- For transport, a drone's arms fold down until they hang upright. One of these pieces at each corner catches the arm and keeps it from swinging. It must let go to a firm pull by hand.
- It sits on a level 20 mm tube. Two 4.2 mm screws come through that tube from the far side, 44 mm apart.
- Datum: the tube's axis at the outer screw. The folded arm, 50 mm in diameter, stands 63 mm outboard and 129 mm away from the tube. It swings in along a line at 37.5° to the tube.
- A spray rod, 18 mm in diameter, arrives with the arm, 80 mm further in along that line and up to 5.6 mm to either side of it.
- The rod's 8 mm hose comes too: one run hangs between arm and rod, another is tied behind the rod and reaches 99 mm in from the arm's axis. Both stay within 12 mm of the line.
- Left and right corners are mirror images.
- 800 a year; sun, mud and chemicals.

One shape has to serve both hands. I make it symmetric about its middle plane, 22 mm high, so that it fits the other hand when turned over, and one mould makes all four.

The fork's jaw fits the 50 mm arm and flares to 56.4 mm at the mouth. Two grooves hold 6 mm hollow rubber cords, 48.5 mm apart. The arm squeezes each by about 0.7 mm as it passes, then rests behind them.

Behind the jaw runs a slot 32 mm wide. The rod needs 9 + 5.6 mm on either side of the line, so it passes with 1.4 mm to spare. The slot ends 100 mm in from the arm's axis, so the hose behind the rod clears it by less than 1 mm.

PA6-GF30 is stiff enough for thin ribs and stands the chemicals. Outer walls are 3 mm and ribs 2.4 mm, with 0.6° of draft from the middle plane. The base is hollowed to lie on the round tube, and two bosses with 3.5 mm pilot holes take the screws.

The part in build123d (millimetres):

```python
"""Arm cradle. A ribbed fork that takes the folded arm behind two rubber cords, and lets its rod by. Drawn at the rear left corner, in plan from the drone's middle: x runs outboard, y from the tube toward the arm, and the brief's datum is at (230, 261, 0). The same either way up."""

import math
from build123d import *

ARM_Z, HINGE_X, HINGE_Y, ARM_ANGLE = 694, 268, 371, 37.5
LEG_Y = 261
STUB_D = 20
CRADLE_H, CRADLE_WALL, CRADLE_SCREW_X, CRADLE_BASE, CRADLE_SEAT = 22, 3, (186, 230), (176, 240), 6.5
CRADLE_TIP, CRADLE_HALF, CRADLE_MOUTH, CRADLE_SLOT, CRADLE_PILOT = 50, 38, 29, (-69, 16), 19
DETENT_D = 6
DETENT_AT = (37, 27.25)
DETENT_GRIP = 0.4
TUBE_D = 50
FOLD_Z = -31
DRAFT = 0.6
UP, DOWN = (Align.CENTER, Align.CENTER, Align.MIN), (Align.CENTER, Align.CENTER, Align.MAX)
SIDES = (1, -1)
PILOT_HOLE = 3.5
X = Vector(1, 0, 0)
Y = Vector(0, 1, 0)


def outline(corners, radius=0):
    """A flat face through corners (x, y) or (x, y, radius)."""
    face = Face(Wire.make_polygon([c[:2] for c in corners]))
    for corner in corners:
        if size := corner[2] if len(corner) > 2 else radius:
            face = face.fillet_2d(size, [face.vertices().sort_by_distance((*corner[:2], 0))[0]])
    return face if face.normal_at().Z > 0 else -face


def facing(at, way):
    """A place whose z points along way."""
    return Plane(Vector(at), z_dir=way).location


def pegs(places, d, length):
    with Locations(*places):
        Cylinder(d / 2, length, align=UP)


def holes(places, d, depth):
    """Holes that go in against each place's z."""
    with Locations(*places):
        Cylinder(d / 2, depth, align=DOWN, mode=Mode.SUBTRACT)


def arm_frame(sx, sy):
    return Pos(sx * HINGE_X, sy * HINGE_Y, ARM_Z) * Rot(0, 0, math.degrees(math.atan2(sy * math.tan(math.radians(ARM_ANGLE)), sx)))


def on_arm(x, y, radius=0):
    """A corner in plan, given along and across the rear left arm."""
    point = (arm_frame(1, 1) * Pos(x, y)).position
    return point.X, point.Y, radius


DETENTS = [Pos(*on_arm(DETENT_AT[0], side * DETENT_AT[1])[:2], -CRADLE_H / 2) for side in SIDES]

jaw, base, wall, (slot_end, slot_half) = -FOLD_Z, LEG_Y + CRADLE_SEAT, CRADLE_WALL, CRADLE_SLOT
heel, instep = on_arm(slot_end - 14, CRADLE_HALF - 12, 10), on_arm(slot_end + 22, -CRADLE_HALF, 20)
ribs = [((CRADLE_BASE[0], base + 28), (CRADLE_BASE[1] + 12, base + 28)), *[((x, base), (x, base + 28)) for x in CRADLE_SCREW_X], ((CRADLE_SCREW_X[0], base + 28), on_arm(slot_end, 0)), ((CRADLE_SCREW_X[1], base + 28), on_arm(slot_end, 0)),
        *[(on_arm(x, -CRADLE_HALF), on_arm(x, CRADLE_HALF)) for x in (-36, -8, 14)]]
with BuildSketch() as plan:
    add(outline([(CRADLE_BASE[0], base, 2), (CRADLE_BASE[1], base, 2), instep, on_arm(CRADLE_TIP, -CRADLE_HALF, 4), on_arm(CRADLE_TIP, CRADLE_HALF, 4), on_arm(-20, CRADLE_HALF, 40), heel, (CRADLE_BASE[0], base + 34, 20)]))
    with Locations(Pos(HINGE_X, HINGE_Y) * Rot(0, 0, ARM_ANGLE)):
        add(outline([(slot_end, -slot_half, 12), (jaw, -slot_half), (jaw, slot_half), (slot_end, slot_half, 12)]), mode=Mode.SUBTRACT)
        add(outline([(jaw, -TUBE_D / 2), (CRADLE_TIP - 4, -TUBE_D / 2), (CRADLE_TIP + 1, -CRADLE_MOUTH), (CRADLE_TIP + 1, CRADLE_MOUTH), (CRADLE_TIP - 4, TUBE_D / 2), (jaw, TUBE_D / 2)]), mode=Mode.SUBTRACT)
        with Locations((jaw, 0)):
            Circle(TUBE_D / 2, mode=Mode.SUBTRACT)
with BuildSketch(Plane.XY.offset(CRADLE_H / 2)) as pockets:
    add(offset(plan.sketch, -wall, mode=Mode.PRIVATE))
    add(outline([(CRADLE_BASE[0], base), (CRADLE_BASE[1] + 9, base), (CRADLE_BASE[1] + 9, LEG_Y + STUB_D / 2 + 2), (CRADLE_BASE[0], LEG_Y + STUB_D / 2 + 2)]), mode=Mode.SUBTRACT)
    for a, b in ribs:
        SlotArc(Edge.make_line(a[:2], b[:2]), wall - 0.6, mode=Mode.SUBTRACT)
    with Locations(*[tuple(p.position)[:2] for p in DETENTS]):
        Circle(DETENT_D / 2 + wall - 0.6, mode=Mode.SUBTRACT)
with BuildSketch(Plane.XY.offset(CRADLE_H / 2)) as grooves, Locations(*[tuple(p.position)[:2] for p in DETENTS]):
    Circle((DETENT_D - DETENT_GRIP) / 2 + 0.1)
with BuildPart() as cradle:
    extrude(plan.sketch, amount=CRADLE_H / 2, taper=DRAFT)
    extrude(pockets.sketch, amount=(wall - CRADLE_H) / 2, taper=DRAFT, mode=Mode.SUBTRACT)
    extrude(grooves.sketch, amount=-CRADLE_H / 2, taper=DRAFT, mode=Mode.SUBTRACT)
    mirror(about=Plane.XY)
    pegs([facing((x, base + 1, 0), Y) for x in CRADLE_SCREW_X], 9, 20)
    holes([facing((CRADLE_BASE[1] + 9, LEG_Y, 0), X)], STUB_D, 2 * CRADLE_HALF + 9)
    holes([facing((x, base, 0), -Y) for x in CRADLE_SCREW_X], PILOT_HOLE, CRADLE_PILOT)

result = cradle.part
```
